- First gear of a small reduction drive, on the shaft of a 12 V brushed motor.
- Datum: motor's front face, z along the shaft.
- Shaft: 2 mm across, knurled, 10.5 mm long. A boss 6.4 mm across stands 1.7 mm out of the face round it. A fixed wall lies on the face, from z = 0 to 2.2, with a 6.5 mm hole for the boss.
- Two M3 pan head screws hold the wall to the motor, 8.5 mm from the shaft's axis on either side. Their heads are 5.6 mm across and reach from z = 1.8 to 4.2.
- It drives an acetal wheel of 48 teeth, module 0.8, 20°, profile shift −0.3, whose teeth lie from z = 2.7 to 6.7. The axes are 24 mm apart.
- Up to 6,000 rpm in both directions. Torque 3 mN m, and 5 mN m at a jam.
- 20,000 a year, pressed on at the bench from the shaft's free end.
- Indoors, no oil bath.

Centres of 24 mm at module 0.8 leave 60 teeth in all, so the pinion has 12. Twelve teeth at 20° would be undercut. A profile shift of +0.3 avoids that and matches the wheel's −0.3, so the centres stay at their nominal distance.

The force is small: 5 mN m on a 4.8 mm radius is about 1 N. Strength therefore doesn't decide the material. Speed and dry running do. I mould it in PA6, which runs well against the wheel's acetal.

It is 5.4 mm long for a 4 mm wheel face, so it still covers the wheel if it is pressed on too deep, for which the wall leaves 0.5 mm. The bore is 1.96 mm, a press fit on the knurled shaft, with a 0.3 mm lead-in on the motor's side, where the shaft enters. About 3 mm of plastic is left between bore and tooth root, enough to hold the press without a metal bush.

With teeth of full height all along, the pinion would hit the motor's screws: the tips turn at a radius of 5.84 mm, and the heads come within 8.5 − 2.8 = 5.7 mm of the axis, 0.14 mm too close. So I lower the teeth to 10.8 mm across over the 2.3 mm next to the motor. That clears the heads by 0.3 mm at their sides and, even if the pinion is pressed on 0.5 mm too deep, by 0.3 mm over their tops. The contact ratio there is still 1.2.

CAD program (FreeCAD, mm):

```python
"""Motor pinion. z = 0 is its end toward the motor, 2.7 mm from the motor's face."""

import math
import FreeCAD as App
import Part
from FreeCAD import Vector

MODULE = 0.8
PINION_TEETH = 12
SHIFT = 0.3
BACKLASH = 0.14
GEAR_FACE = 4
GEAR_LENGTH = 9.4
FEED_SHAFT = 2
LOW_TIP_D = 10.8  # across the lower teeth, beside the heads of the motor's screws
LOW_TIP_L = 2.3


def polar(r, angle):
    return Vector(r * math.cos(math.radians(angle)), r * math.sin(math.radians(angle)), 0)


def bore(part, d, depth, lead=0.3):
    """A hole up from z = 0 with a lead-in chamfer."""
    part = part.cut(Part.makeCylinder(d / 2, depth))
    return part.cut(Part.makeCone(d / 2 + lead, d / 2, lead))


def teeth(count, shift):
    """Involute teeth of 20 degrees; the first points along +x."""
    pitch, pressure = MODULE * count / 2, math.radians(20)
    base, tip, root = pitch * math.cos(pressure), pitch + MODULE * (1 + shift), pitch - MODULE * (1.25 - shift)
    involute = lambda a: math.tan(a) - a
    at_base = (MODULE * (math.pi / 2 + 2 * shift * math.tan(pressure)) - BACKLASH / 2) / (2 * pitch) + involute(pressure)
    half = lambda r: math.degrees(at_base - involute(math.acos(min(base / r, 1))))
    low = max(base, root + 0.15)
    edges = []
    for k in range(count):
        mid = 360 / count * k
        right = [polar(r, mid - half(r)) for r in (root, low, (low + tip) / 2, tip)]
        left = [polar(r, mid + half(r)) for r in (tip, (low + tip) / 2, low, root)]
        following = polar(root, mid + 360 / count - half(root))
        edges += [
            Part.LineSegment(right[0], right[1]).toShape(),
            Part.Arc(*right[1:]).toShape(),
            Part.LineSegment(right[3], left[0]).toShape(),
            Part.Arc(*left[:3]).toShape(),
            Part.LineSegment(left[2], left[3]).toShape(),
            Part.LineSegment(left[3], following).toShape(),
        ]
    return Part.Face(Part.Wire(edges))


pinion = teeth(PINION_TEETH, SHIFT).extrude(Vector(0, 0, GEAR_LENGTH - GEAR_FACE))

# Lower teeth at the motor's end
ring = Part.makeCylinder(LOW_TIP_D, LOW_TIP_L + 1, Vector(0, 0, -1)).cut(
    Part.makeCylinder(LOW_TIP_D / 2, LOW_TIP_L + 1, Vector(0, 0, -1))
)
# The ring's seam lies in a gap between teeth
ring.rotate(Vector(0, 0, 0), Vector(0, 0, 1), 180 / PINION_TEETH)
pinion = pinion.cut(ring)

pinion = bore(pinion, FEED_SHAFT - 0.04, GEAR_LENGTH)

result = pinion
Part.show(result)
```
